This plate carries the blades of a centrifugal fan and joins them to the hub. The motor stands inside the wheel to save height. Heights in mm from the hub's face, up toward the inlet.
- Hub under the plate: flange 68 across, spigot 19.85, four 3 mm rivets on radius 28.
- Motor: 125 across, top at -19, bearing seat at -15. It needs a little cooling air.
- Fixed bridge edges below the wheel at -47.
- Eleven blades, 1 thick, stand at -41 between radii 118 and 162. Each follows an arc of radius 140 centred 45 from the axis. Its middle lies 82° round from the line through the axis, anticlockwise seen from the inlet, and its 8 mm lugs at -20, 0 and 20° from there.
- The wheel passes a 350 hole.
- 1,600 rpm, 0.29 N m, without a break.
- 2,000 a year.

The plate has to pass over the motor and still hold the blades 41 mm lower, so it becomes a dome with a flat ring round it. I draw it from a 1 mm disc of 5052-H32, then pierce and trim it. Aluminium keeps the turning mass on the motor's bearings small.

The top is flat to about radius 35, enough for the hub's flange. It falls about 11 mm by radius 82, then steeply to the ring, which is flat from about 113, just inside the blades. The bends have radii of 10 to 12 mm, easy on the sheet. The ring's underside clears the bridge by 5 mm.

The rim is 340 across, so it passes the hole with 5 mm all round. Three slots a blade, 1.2 × 8.8, take the lugs with a little play. Eleven 7 mm vents on radius 72 let plenum air return over the motor, and their even spacing keeps the balance.

The model, in CadQuery:

```python
"""Impeller back plate, z toward the inlet. The hub's face, from which the brief measures, lies at z = 3."""

from math import cos, radians, sin, tan
import cadquery as cq

T = 1  # thickness of the sheet
WHEEL_R = 170
WHEEL_Z = -38
BLADES = 11
DOME_TOP, DOME_EDGE, DOME_FOOT, DOME_Z, DOME_CROWN, DOME_ROUNDS = 36, 82, 108, 4, 10, (10, 12, 10)
VENT_D, VENT_R, VENT_TURN = 7, 72, 10  # one to a blade
BLADE_R = 140
BLADE_OFF = 45
BLADE_TURN = 82
LUG_W = 8
LUG_PLAY = 0.2
BACK_LUGS = (-20, 0, 20)
SPIGOT_D = 20
RIVET_HOLE = 3.2
RIVET_R = 28
RIVETS = 4


def polar(r, angles):
    return [(r * cos(radians(a)), r * sin(radians(a))) for a in angles]


def turn(angle):
    return cq.Location((0, 0, 0), (0, 0, 1), angle)


RIVET_HOLES = polar(RIVET_R, range(45, 360, 360 // RIVETS))
VENTS = polar(VENT_R, [VENT_TURN + k * 360 / BLADES for k in range(BLADES)])
BLADE_PLACES = [turn(k * 360 / BLADES) * cq.Location((-BLADE_OFF, 0, 0)) * turn(BLADE_TURN) for k in range(BLADES)]


def bent(points, radii, t=T):
    """Section of formed sheet, from the corners and radii of its middle line."""
    points = [cq.Vector(*p) for p in points]
    section = cq.Workplane("XZ").moveTo(points[0].x, points[0].y)
    # out along one skin, back along the other
    for path, rounds in ((points, radii), (points[::-1], radii[::-1])):
        ways = [(b - a).normalized() for a, b in zip(path, path[1:])]
        skin = [cq.Vector(-way.y, way.x) * (t / 2) for way in ways]
        start, end = path[0] + skin[0], path[-1] + skin[-1]
        section = section.lineTo(start.x, start.y)
        for k, r in enumerate(rounds):
            setback = r * tan(ways[k].getAngle(ways[k + 1]) / 2)
            here = path[k + 1] - ways[k] * setback + skin[k]
            there = path[k + 1] + ways[k + 1] * setback + skin[k + 1]
            section = section.lineTo(here.x, here.y).tangentArcPoint((there.x, there.y), relative=False)
        section = section.lineTo(end.x, end.y)
    return section.close()


def lug_slots(angles):
    places = [place * turn(a) * cq.Location((BLADE_R, 0, 0)) for place in BLADE_PLACES for a in angles]
    return (
        cq.Workplane("XY", origin=(0, 0, WHEEL_Z))
        .pushPoints(places)
        .rect(T + LUG_PLAY, LUG_W + 4 * LUG_PLAY)
        .extrude(-T)
    )


def back_plate_section(rim=WHEEL_R):
    top, low = DOME_Z - T / 2, WHEEL_Z - T / 2
    return bent([(0, top), (DOME_TOP, top), (DOME_EDGE, top - DOME_CROWN), (DOME_FOOT, low), (rim, low)], DOME_ROUNDS)


plate = (
    back_plate_section()
    .revolve(360, (0, 0, 0), (0, 1, 0))
    .cut(lug_slots(BACK_LUGS))
    .copyWorkplane(cq.Workplane("XY", origin=(0, 0, DOME_Z)))
    .pushPoints([(0, 0)])
    .hole(SPIGOT_D)
    .pushPoints(RIVET_HOLES)
    .hole(RIVET_HOLE)
    .pushPoints(VENTS)  # air returns through these over the motor
    .hole(VENT_D)
)

result = plate
```
